In this measuring pump the part is the chamber in which a piston sweeps 100 mL over a 125 mm stroke, so its bore sets the dose, which may err by 0.5% at most. It stands in a PFA socket, 35.4 mm wide and 9 mm deep, with a sealing bead of 34.9 mm about 6.5 mm above the socket's floor; from that floor, the piston's soft PFA lip, made 0.1 mm larger than the bore, travels from 6 to 131 mm, and it is inserted from above through a 34.4 mm opening in a plastic ledge at 179.2 mm, which sinks by 0.8 mm at -20 °C and mustn't touch the part. The surrounding guard is 36.0 mm wide at 79 mm and 37.7 mm at the top; the pressure is 0.5 bar, acids and solvents touch the bore, the whole is autoclaved at 121 °C, and 8,000 are made yearly.

100 mL over 125 mm needs 800 mm², so the bore is 31.9 mm: 799 mm² × 125 mm = 99.9 mL. Since volume goes with the square of the bore, 0.08 mm would use up the whole 0.5%. Drawn tube isn't that even, so it is softened and shrunk onto a precision mandrel, which sets the bore to a few hundredths of a millimetre and leaves it smooth. Honing would leave it matt and wear the soft lip.

Borosilicate glass bears 121 °C and the reagents, except hydrofluoric acid, which dissolves it and must never be pumped, and it gives the lip a smooth, hard face. The piece is cut from tube, flared on a glass lathe and annealed, then ground outside to 35.5 mm. That is 0.1 mm over the socket and 0.6 mm over its bead.

The wall is 1.8 mm. At 0.5 bar the hoop stress is 0.05 × 15.95 / 1.8 = 0.44 MPa, so handling matters more than pressure.

The length is 178 mm, which leaves 1.2 mm under the ledge, more than its 0.8 mm of movement. The top 3 mm flare to a 33.7 mm mouth, which a chamfer opens to 34.7 mm. It gathers the 32.0 mm lip as it comes through the opening, and its outside still clears the guard.

The foot's outer edge and the mouth's inner edge each have a 0.5 mm chamfer, ground after annealing. A sharp foot would shave the socket's bead, which stands 0.3 mm in its way; the chamfered one starts at 34.5 mm and enters the 34.9 mm bead freely. A sharp mouth would stand 0.35 mm inside the opening, where a lip that comes in off centre can catch; the chamfer reaches 0.15 mm past the opening's edge.

The model, in build123d:

```python
"""Cylinder."""

from build123d import *

BORE = 31.9
GLASS_D = 35.5
GLASS_LENGTH = 178
GLASS_OUTSIDE = [(GLASS_D / 2, 0), (GLASS_D / 2, GLASS_LENGTH - 3), (GLASS_D / 2 + 0.9, GLASS_LENGTH)]  # flared mouth
CHAMFER = 0.5  # the foot enters the socket's bead, and the mouth is wider than the opening above it


def outline(plane, *points):
    """A closed outline on a plane; a third number rounds that corner."""
    with BuildSketch(plane) as sketch:
        Polygon(*[p[:2] for p in points], align=None)
        for p in points:
            if len(p) == 3:
                fillet(sketch.vertices().sort_by_distance((*p[:2], 0))[0], p[2])
    return sketch.sketch


def turned(*points, mode=Mode.ADD):
    return revolve(outline(Plane.XZ, *points), Axis.Z, mode=mode)


with BuildPart() as cylinder:
    turned(*GLASS_OUTSIDE, *[(r - (GLASS_D - BORE) / 2, z) for r, z in reversed(GLASS_OUTSIDE)])
    levels = cylinder.edges().group_by(Axis.Z)
    foot, mouth = levels[0].sort_by(SortBy.LENGTH)[-1], levels[-1].sort_by(SortBy.LENGTH)[0]  # outer edge, inner edge
    chamfer([foot, mouth], CHAMFER)

result = cylinder.part
```
